Design the propeller that turns clockwise, seen from above, on a 16 g indoor quadcopter; each craft has two, so 200,000 are needed a year. It is pushed onto a plain Ø0.8 mm shaft that stands 4 mm above the motor's face, over a Ø2.2 mm nose 0.5 mm high and through an opening of Ø4.3 mm up to 1 mm and Ø5.1 mm up to 1.8 mm above that face, and the user must be able to pull it off by hand. It has to lift 0.04 N in hover and 0.07 N at full throttle, where the motor gives 0.32 mN m at about 38,000 rpm, inside a free circle of Ø35 mm between 5 and 9 mm above the face, and it will hit furniture.

Thin blades that survive knocks lead me to injection-moulded PA6, which is tough and flows well into thin sections. Two blades span 32 mm within the 35 mm circle.

Each blade is an arched plate, 0.5 mm thick over most of its length, with 8.5% camber for lift at this small size. Its angle falls from 31 degrees at the root to 15 at the tip, because the tip moves faster through the same downward flow. The chord peaks at 4.4 mm, and the root thickens into the hub, where bending is greatest.

The hub is 3.2 mm across, so it turns freely in the 4.3 mm opening, and it stays 0.4 mm above the motor's nose. Three lands on a 0.77 mm circle grip the 0.8 mm shaft over 2.8 mm. I estimate 19 N to pull it off, far above the 0.07 N of lift; both grip and lift need testing.

The part in build123d (millimetres):

```python
"""Propeller CW. z = 0 is the hub's lower end, 0.9 mm above the motor's face."""

import functools
import math
from build123d import *

DRAFT = 1
PLAY = 0.1
LEAD_IN = 0.3
HUB_D = 3.2
HUB_H = 7.6
BLADE_Z = 5.2
HUB_BORE, HUB_DEEP = 0.95, 3.1  # the 0.8 mm motor shaft goes in to the floor
HUB_GRIP = 0.77  # circle within the three lands that grip the shaft with about 19 N; a ground core pin holds it to 0.01
CAMBER, BLUNT = 0.085, 0.45  # a blade is an arched plate, hollow underneath: its arch over the chord, and the form of its edges (1 is an ellipse)
PLATE = 0.5  # the thinnest blade that fills to its tip
BLADE = [(0.5, 2.6, 1.2, 31), (2, 3, 0.8, 30), (3.5, 3.4, 0.55, 28), (5, 3.8, PLATE, 26), (6.5, 4.1, PLATE, 24), (8, 4.3, PLATE, 22), (9.5, 4.4, PLATE, 20),
         (11, 4.3, PLATE, 18), (12.5, 4, PLATE, 17), (13.8, 3.5, PLATE, 16), (14.8, 2.8, PLATE, 15), (15.5, 2, 0.48, 15), (15.9, 1.1, 0.36, 15), (16, 0.5, 0.29, 15)]
UP = (Align.CENTER, Align.CENTER, Align.MIN)


def tan(degrees):
    return math.tan(math.radians(degrees))


def aerofoil(chord, thickness, angle):
    """Points round a cambered section, from its raised leading edge."""
    turns = [(math.cos(math.pi * step / 10), round(math.sin(math.pi * step / 10), 6)) for step in range(20)]
    level = [Vector(-chord / 2 * cos, math.copysign(thickness / 2 * abs(sin) ** BLUNT, sin) + CAMBER * chord * sin * sin) for cos, sin in turns]
    return [point.rotate(Axis.Z, -angle) + Vector(0, BLADE_Z) for point in level]


@functools.cache
def make_propeller_cw():
    with BuildPart() as blade:
        for radius, *section in BLADE:
            with BuildSketch(Plane.YZ.offset(radius)):
                with BuildLine():
                    points = aerofoil(*section)
                    add(Edge.make_spline(points, periodic=True, parameters=list(range(len(points) + 1))))
                make_face()
        loft()
    with BuildPart() as bore:
        with BuildSketch():
            Circle(HUB_BORE / 2)
            RegularPolygon(HUB_GRIP / 2, 3, major_radius=False, mode=Mode.INTERSECT)
        extrude(amount=HUB_DEEP)
        Cone(HUB_BORE / 2 + PLAY, HUB_GRIP / 2 - 0.02, LEAD_IN, align=UP)
    with BuildPart() as prop:
        with BuildSketch(Plane.XZ):
            with BuildLine():
                foot, neck = HUB_D / 2 - BLADE_Z * tan(DRAFT), HUB_H - HUB_D / 2
                Polyline((0, HUB_H), (0, 0), (foot, 0), (HUB_D / 2, BLADE_Z), (HUB_D / 2, neck))
                RadiusArc((0, HUB_H), (HUB_D / 2, neck), HUB_D / 2)
            make_face()
        revolve(axis=Axis.Z)
        with PolarLocations(0, 2):
            add(blade.part)
        add(bore.part, mode=Mode.SUBTRACT)
    return prop.part


result = make_propeller_cw()
```
